This is the middle of a fanless servo motor's frame, 135.5 mm long within a 130 mm square; it holds the stator and sheds its heat. Measured from its rear face, the steel core (115 mm, +0.075/-0.03, 84 mm long) sits from 23 to 107 mm and must not slip at 29.4 N m with the housing at 110 °C. A bracket enters the rear on a 116 mm spigot and a flange the front on a 113 mm one, both 5 mm long with O-rings; four M6 tie bolts pass 33.5 mm across (at the top, to the right as seen from the flange) and 58 mm out from the axis, repeated at quarter turns. A connector base seals on the top, 52 mm wide, with four M3 screws on a 31.75 mm square centred at 25 mm; under it come a 16 mm lead bush at 13.5 mm and an M4 earth screw at 48 mm, with a lug pointing rearward. We need 3,000 a year.

The section is the same from end to end, so I extrude it in 6063-T6 and saw it to length. The die then also gives thirteen fins on each side and the four 6.6 mm bolt holes, with no drilling. Grooves over a bolt are only 1.5 mm deep, to leave metal round its hole; between the other fins they run down to the tube. The top stays flat out to 28.5 mm from the middle, clear of the 52 mm seal.

One chucking bores 116, 114.8 and 113 mm in steps, so spigots and core are coaxial, and the core stops at the last step. The 114.8 H6 seat gives 0.15 to 0.275 mm of interference. At 110 °C at least 0.02 mm is left, which still holds about 280 N m with the 5 mm wall behind it.

The M3 holes are blind, to keep the joint tight. A patch 0.3 mm deep is milled for the earth lug and masked from the paint.

The model, in CadQuery:

```python
"""Housing; z = 0 is its rear face, and y points up. Values named _X count from the motor's mounting face, which lies at z = 148."""

import math
import cadquery as cq

SQUARE = 130
AXIS = SQUARE / 2  # the shaft's height, and the reach of the frame's four arms
ARM = 39  # half the width of an arm
BOLT_AT = (33.5, 58)  # the tie bolt of the top arm; the others follow at quarter turns
BOLT_HOLE = 6.6
FLANGE_T = 12.5
HOUSING_L = 135.5
HOUSING_X = -FLANGE_T - HOUSING_L
LEAD_IN = 0.5
PITCH = {3: 0.5, 4: 0.7, 6: 1, 8: 1.25}
FRONT_REGISTER = 113
REAR_REGISTER = 116
TUBE_R = 62.5
SIDE_FINS, FIN_T, EDGE_FIN_T = (0, 5, 10.5, 17, 24, 31), 2, 2.3
TOP_GROOVES, TOP_GROOVE_DEPTH = ((28.5, 31.7), (33.7, ARM - EDGE_FIN_T)), 8
BOLT_GROOVE_DEPTH = 1.5  # the grooves over a tie bolt are shallow
FLUTE_R, FLUTE_DEPTH, FLUTE_PITCH, WALL_FLUTES, ARC_FLUTES = 0.6, 0.4, 1.65, 9, 8
WINDOW_X, WINDOW_D = -134.5, 16  # for the phase leads
EARTH_X, EARTH_PATCH = -100, (22, 10, 0.3)  # the earth lug lies on a milled patch that is masked from the paint
LUG_EDGE = 27.5
POWER_SHELL = (34.9, 1.41, 41.3, 31.75, 2.6, 21.6, 30, 15, 28.5, 7)  # MS3102A22-22P, 1 3/8-18 UNEF
POWER_X = -123
CORE_L = 84
CORE_X = -125
STATOR_D = 115
SHRINK_FIT = 0.2


def lean(depth, angle):
    return depth * math.tan(math.radians(angle))


def turned(point, angle):
    c, s = math.cos(math.radians(angle)), math.sin(math.radians(angle))
    return (point[0] * c - point[1] * s, point[0] * s + point[1] * c)


def corners(width, length):
    return [(sx * width / 2, sy * length / 2) for sx, sy in ((1, 1), (-1, 1), (-1, -1), (1, -1))]


BOLTS = [turned(BOLT_AT, 90 * k) for k in range(4)]
POWER_SCREWS = corners(POWER_SHELL[3], POWER_SHELL[3])
TAP_DEPTHS = {"cover": 8.6, "box": 6, "receptacle": 5.6, "keeper": 9, "earth": 6.3, "spacer": 11, "brake": 8}


def half_section(*points):
    """A sketch of (radius, z) points to revolve about z."""
    return cq.Workplane("XZ").polyline(points).close()


def drill_depth(d, depth):
    return depth + 1.6 * PITCH[d]


def tapped(d, depth):
    """A blind tapped hole, down from z = 0, with its core drilled deeper."""
    core, deep = (d - PITCH[d]) / 2, drill_depth(d, depth)
    return half_section(
        (0, 0), (d / 2, 0), (d / 2, -depth), (core, -depth), (core, -deep), (0, -deep - lean(core, 20))
    ).revolve(360, (0, 0, 0), (0, 1, 0))


STATOR_SHOULDER = CORE_X + CORE_L - HOUSING_X
EARTH_PATCH_X = EARTH_X - (EARTH_PATCH[0] - EARTH_PATCH[1]) / 2
HOUSING_BORE = [(REAR_REGISTER / 2 + LEAD_IN, 0), (REAR_REGISTER / 2, 2 * LEAD_IN), (REAR_REGISTER / 2, CORE_X - HOUSING_X - 3),
                ((STATOR_D - SHRINK_FIT) / 2, CORE_X - HOUSING_X - 1), ((STATOR_D - SHRINK_FIT) / 2, STATOR_SHOULDER), (FRONT_REGISTER / 2, STATOR_SHOULDER),
                (FRONT_REGISTER / 2, HOUSING_L - 2 * LEAD_IN), (FRONT_REGISTER / 2 + LEAD_IN, HOUSING_L)]


def housing_extrusion():
    """The extrusion: a tube with four arms, finned at the sides and flat above and below."""
    fins = sorted({side * at for at in SIDE_FINS for side in (1, -1)})
    flanks = [EDGE_FIN_T - ARM, *(at + side * FIN_T / 2 for at in fins for side in (-1, 1)), ARM - EDGE_FIN_T]
    side_grooves = [(a, b, AXIS - math.sqrt(TUBE_R**2 - ((a + b) / 2) ** 2)) for a, b in zip(flanks[::2], flanks[1::2])]
    top_grooves = [(*sorted((side * a, side * b)), TOP_GROOVE_DEPTH) for a, b in TOP_GROOVES for side in (1, -1)]
    body = (
        cq.Workplane("XY").circle(TUBE_R).extrude(HOUSING_L)
        .union(cq.Workplane("XY").rect(SQUARE, 2 * ARM).extrude(HOUSING_L))
        .union(cq.Workplane("XY").rect(2 * ARM, SQUARE).extrude(HOUSING_L))
    )
    for grooves, start in ((top_grooves, 0), (side_grooves, 90)):
        for a, b, depth in grooves:
            depth = BOLT_GROOVE_DEPTH if b > LUG_EDGE else depth
            groove = (
                cq.Workplane("XY")
                .center((a + b) / 2, AXIS)
                .rect(b - a, 2 * depth)
                .extrude(HOUSING_L)
                .edges("|Z")
                .fillet(1)
            )
            for angle in (start, start + 180):
                body = body.cut(groove.rotate((0, 0, 0), (0, 0, 1), angle))
    body = (
        body.edges("|Z")
        .filter(lambda e: max(abs(e.Center().x), abs(e.Center().y)) > AXIS - 0.01)
        .fillet(0.45)
    )
    sunk = FLUTE_R - FLUTE_DEPTH
    wall = [(-ARM - sunk, AXIS - FLUTE_PITCH * (k + 1.1)) for k in range(WALL_FLUTES)]
    arc = [turned((TUBE_R + sunk, 0), 45 + math.degrees((k - (ARC_FLUTES - 1) / 2) * FLUTE_PITCH / TUBE_R)) for k in range(ARC_FLUTES)]
    flutes = [turned(point, 90 * k) for k in range(4) for point in wall + arc]
    return (
        body
        .cut(cq.Workplane("XY").pushPoints(flutes).circle(FLUTE_R).extrude(HOUSING_L))
        .cut(cq.Workplane("XY").pushPoints(BOLTS).circle(BOLT_HOLE / 2).extrude(HOUSING_L))
    )


def top_plane(height, z):
    """Looks down on the top of a piece that lies about the shaft: x runs along the shaft, y across."""
    return cq.Plane(origin=(0, height, z), xDir=(0, 0, 1), normal=(0, 1, 0))


housing = housing_extrusion().cut(
    half_section((0, 0), *HOUSING_BORE, (0, HOUSING_L)).revolve(360, (0, 0, 0), (0, 1, 0))
)
for x, d in ((WINDOW_X, WINDOW_D), (EARTH_X, 4)):  # the earth screw's hole is tapped M4
    housing = housing.cut(
        cq.Workplane(top_plane(AXIS, -HOUSING_X)).center(x, 0).circle(d / 2).extrude(-15)
    )
housing = housing.cut(
    cq.Workplane(top_plane(AXIS, -HOUSING_X))
    .center(EARTH_PATCH_X, 0)
    .slot2D(*EARTH_PATCH[:2])
    .extrude(-EARTH_PATCH[2])
)
screw_hole = tapped(3, TAP_DEPTHS["receptacle"]).val()
housing = housing.cut(
    cq.Workplane(top_plane(AXIS, POWER_X - HOUSING_X))
    .pushPoints(POWER_SCREWS)
    .eachpoint(lambda loc: screw_hole.moved(loc), useLocalCoordinates=True)
)

result = housing
```
